- A toy cat's head nods on two pivots. This piece is the left one; it stands on the nod gearbox's lid, over a position sensor that must carry no load.
- Datum: nod axis at x = y = 0; lid face at z = 10.6.
- Lid: two bosses at (0, ±12), 4.4 across, up to z = 12, bored for 2 mm screws.
- Sensor board: x from -28 to 8, 16 wide, z from 12 to 13. Sensor up to z = 15.1; the shaft's stub ends at z = 15.6.
- Yoke arm of acetal: hole 9.2, from z = 17.8 to 21.6.
- Motion: 45° in all, slow.
- Load: 50 N across the axis at the arm, or 100 N along it.
- 20,000 a year.

The pivot has to stand exactly where the sensor is, so it bridges it. I make a square hood, 19.8 mm wide, that bears on the lid all round except on the side where the board runs out. Its 1.8 mm roof clears the sensor by 0.8 mm.

On the roof stands a 9 mm pin, 3.9 mm long, running in the arm with 0.1 mm of play on each side. It is hollow, which keeps its wall near 2 mm. The roof stops 0.1 mm short of the arm and takes the push along the axis.

50 N at the arm's middle acts 9 mm above the lid and tips the hood over its edge, 9.9 mm out: about 23 N for each of two screws. Their ears have sockets that slip over the lid's bosses, so the bosses, not the screws, set the position. ABS, moulded with all hollows opening toward the lid.

The part in build123d (millimetres):

```python
"""Nod trunnion. A hood over the nod sensor, open toward its board, with the pin that runs in the yoke's left arm. Its ears sit on two bosses of the lid."""

import math
from build123d import *

DRAFT = 0.6
WALL = 2
PLAY = 0.1
BIG, SMALL = 2.6, 2.0               # thread-forming screws
CLEAR = {BIG: 2.9, SMALL: 2.3}
BOSS = {BIG: 5.5, SMALL: 4.4}
WELL_BOSS = {BIG: 8.2, SMALL: 6.6}
LEAD_IN = 0.3
CASE_ROOM = 9
CASE_WALL = 1.6
CASE_HALF = CASE_ROOM + CASE_WALL
STUB_END = 15.6
SENSOR_Z = 12
SENSOR_BOARD = (36, 16, 1)
TRUNNION_D, TRUNNION_FOOT, TRUNNION_EAR = 9, 20, 13.8                       # the head's left pivot, which bridges the nod sensor
TRUNNION_SCREWS = [(0, side * 12) for side in (1, -1)]
ARM_X = (17.8, 21.6)


def post(at, d, tip, root, draft=DRAFT, plane=Plane.XY):
    """A boss or a core pin along the plane's normal, d across at its tip and growing toward its root."""
    length = abs(root - tip)
    base = Plane(plane.from_local_coords((*at, tip)), plane.x_dir, plane.z_dir * math.copysign(1, root - tip))
    return Solid.make_cone(d / 2, d / 2 + length * math.tan(math.radians(draft)), length, base) if draft else Solid.make_cylinder(d / 2, length, base)


def bore(at, d, start, end, plane=Plane.XY):
    return post(at, d, start, end, 0, plane)


def lead_in(at, d, mouth, way, size=LEAD_IN, plane=Plane.XY):
    """The countersink at the mouth of a hole, which runs that way along the plane's normal."""
    return post(at, d - 2 * PLAY, mouth + way * (size + PLAY), mouth, 45, plane)


def spigot(at, d, root, tip, plane=Plane.XY):
    """A round locating boss with a chamfered tip."""
    shoulder = tip + math.copysign(LEAD_IN, root - tip)
    return bore(at, d, root, shoulder, plane) + post(at, d - 2 * LEAD_IN, tip, shoulder, 45, plane)


def rib(x, y, tip, root, plane=Plane.XY, draft=DRAFT):
    """A rib along the plane's normal, between those limits at its tip and growing toward its root."""
    def outline(z, grown):
        (x0, x1), (y0, y1) = sorted(x), sorted(y)
        return Wire.make_polygon([plane.from_local_coords((u, v, z)) for u, v in ((x0 - grown, y0 - grown), (x1 + grown, y0 - grown), (x1 + grown, y1 + grown), (x0 - grown, y1 + grown))])
    return Solid.make_loft([outline(tip, 0), outline(root, abs(root - tip) * math.tan(math.radians(draft)))], ruled=True)


def about(middle, width):
    return middle - width / 2, middle + width / 2


def trunnion_hollow():
    return [rib((-TRUNNION_FOOT / 2 - 1, TRUNNION_FOOT / 2 - CASE_WALL), about(0, SENSOR_BOARD[1] + 6 * PLAY), STUB_END + 3 * PLAY, CASE_HALF), post((0, 0), TRUNNION_D - 2 * WALL - 0.4, ARM_X[1], STUB_END)]


roof = ARM_X[0] - PLAY
with BuildPart() as trunnion:
    add(rib(about(0, TRUNNION_FOOT - 2 * PLAY), about(0, TRUNNION_FOOT - 2 * PLAY), roof, CASE_HALF))
    for at in TRUNNION_SCREWS:
        add([post(at, WELL_BOSS[SMALL], TRUNNION_EAR, CASE_HALF), rib(about(0, WELL_BOSS[SMALL] - 1), (at[1] * 0.7, at[1]), TRUNNION_EAR, CASE_HALF)])
    add(spigot((0, 0), TRUNNION_D, roof, ARM_X[1]))
    add(trunnion_hollow(), mode=Mode.SUBTRACT)
    for at in TRUNNION_SCREWS:
        add([post(at, BOSS[SMALL] + PLAY, SENSOR_Z + PLAY, CASE_HALF), lead_in(at, BOSS[SMALL] + PLAY, CASE_HALF, 1), bore(at, CLEAR[SMALL], CASE_HALF, TRUNNION_EAR)], mode=Mode.SUBTRACT)

result = trunnion.part
```
